A 0.62 kg battery pack lies in the hull of a robot mower and must stay put when the carton is dropped. Assume 50 g, so 304 N upward, shared by two of these, one at each end of the pack.

Measure z from the tops of two plastic towers beside the pack's end, x along the line between them, y outward from the pack's middle. The towers are at x ±12, y 73.8, 8.6 mm across, with pilot holes for 3.5 mm tapping screws. The pack ends at y 68 and its top is at z −1.4. On it sticks a foam pad, 22 × 9 × 2 mm, centred on y 63 and 3 mm to one side of x 0. The cutter's carriage passes overhead, so stay below z 12, outside y 57 and within 20 mm of x 0. It is dry in there, up to perhaps 60 °C. Make it 60,000 a year.

Each clamp holds 152 N on the pad, 10.8 mm inside the screw line. That bends it with 152 × 10.8 = 1,640 N mm.

A flat plate is enough: 36 × 21 mm and 3 mm thick. Across the two screw holes 28.4 mm of width is left, with a section modulus of 43 mm³, so the plate alone would see 38 MPa. PP with 30% glass takes that in a short shock. Two low ribs, 1.6 mm thick and 2.5 high, run from the pad over the screw line and stiffen it where it bends; their tips are then pressed with about 50 MPa, which the material also takes in a shock. The top is then at z 5.5, well below the carriage.

The underside is flat. It sits on the towers and squeezes the pad from 2 to 1.4 mm, so the pack is held without rattling and its cells aren't pressed hard. The outline is symmetrical, so one mould serves both ends. It is injection moulded, parted on the flat face.

The model, in build123d:

```python
"""Battery clamp."""

import math
from build123d import *

CLEAR = {2.2: 2.5, 2.9: 3.2, 3.5: 3.8}
HOLDER = (-18, 18, 58, 79)
HOLDER_T = 3
HOLDER_SCREWS = [(x, 73.8) for x in (-12, 12)]


def tan(degrees):
    return math.tan(math.radians(degrees))


def plan(z):
    return lambda a, b: Vector(a, b, z)


def shifted(points, d, closed=False):
    """A line of points moved by d to its right, mitred at the corners."""
    def normal(a, b):
        length = math.dist(a[:2], b[:2])
        return (b[1] - a[1]) / length, (a[0] - b[0]) / length
    n, out = len(points), []
    for i, p in enumerate(points):
        u = normal(points[i - 1], p) if i or closed else normal(p, points[1])
        v = normal(p, points[(i + 1) % n]) if i < n - 1 or closed else u
        k = d / (1 + u[0] * v[0] + u[1] * v[1])
        out.append((p[0] + (u[0] + v[0]) * k, p[1] + (u[1] + v[1]) * k))
    return out


def outline(corners, at, grow=0.0):
    """A polygon of corners (a, b, radius), grown outward."""
    area = sum(p[0] * q[1] - q[0] * p[1] for p, q in zip(corners, [*corners[1:], corners[0]]))
    corners = corners if area > 0 else corners[::-1]
    points, ends, edges = [Vector(p) for p in shifted(corners, grow, True)], [], []
    for i, p in enumerate(points):
        u, v = (points[i - 1] - p).normalized(), (points[(i + 1) % len(points)] - p).normalized()
        r = corners[i][2] if len(corners[i]) > 2 else 0
        r = r and max(r + (grow if u.cross(v).Z < 0 else -grow), 0.3)
        half = math.radians(u.get_angle(v)) / 2
        ends.append([at(q.X, q.Y) for q in ([p + u * (r / math.tan(half)), p + (u + v).normalized() * (r / math.sin(half) - r), p + v * (r / math.tan(half))] if r else [p])])
    for a, b in zip(ends, [*ends[1:], ends[0]]):
        edges += [Edge.make_three_point_arc(*a)] if len(a) > 1 else []
        edges.append(Edge.make_line(a[-1], b[0]))
    return Wire(edges)


def rectangle(a0, a1, b0, b1, r=0):
    return [(a0, b0, r), (a1, b0, r), (a1, b1, r), (a0, b1, r)]


def prism(corners, start, end, draft=0.0, grow=0.0, view=plan):
    """An outline drawn from start to end; it narrows on the way by the draft."""
    if not draft:
        return Solid.extrude(Face(outline(corners, view(start), grow)), view(end)(0, 0) - view(start)(0, 0))
    return Solid.make_loft([outline(corners, view(start), grow), outline(corners, view(end), grow - abs(end - start) * tan(draft))], ruled=True)


def rib(a, b, t, root, tip):
    """A rib from a to b, t thick at its tip."""
    n = Vector(b[1] - a[1], a[0] - b[0]).normalized() * t / 2
    corners = [(a[0] + n.X, a[1] + n.Y), (b[0] + n.X, b[1] + n.Y), (b[0] - n.X, b[1] - n.Y), (a[0] - n.X, a[1] - n.Y)]
    return prism(corners, root, tip, 0.6, abs(tip - root) * tan(0.6))


y0, y1 = HOLDER[2:]
with BuildPart() as clamp:  # z = 0 on the tub's towers; it presses a foam pad onto one end of the pack
    add(prism(rectangle(*HOLDER, 5), 0, HOLDER_T, 2))
    add([rib((x, y0 + 2), (x, y1 - 2), 1.6, HOLDER_T - 1, HOLDER_T + 2.5) for x in (-5, 5)])
    with Locations(*HOLDER_SCREWS):
        Hole(CLEAR[3.5] / 2, 5)

result = clamp.part
```
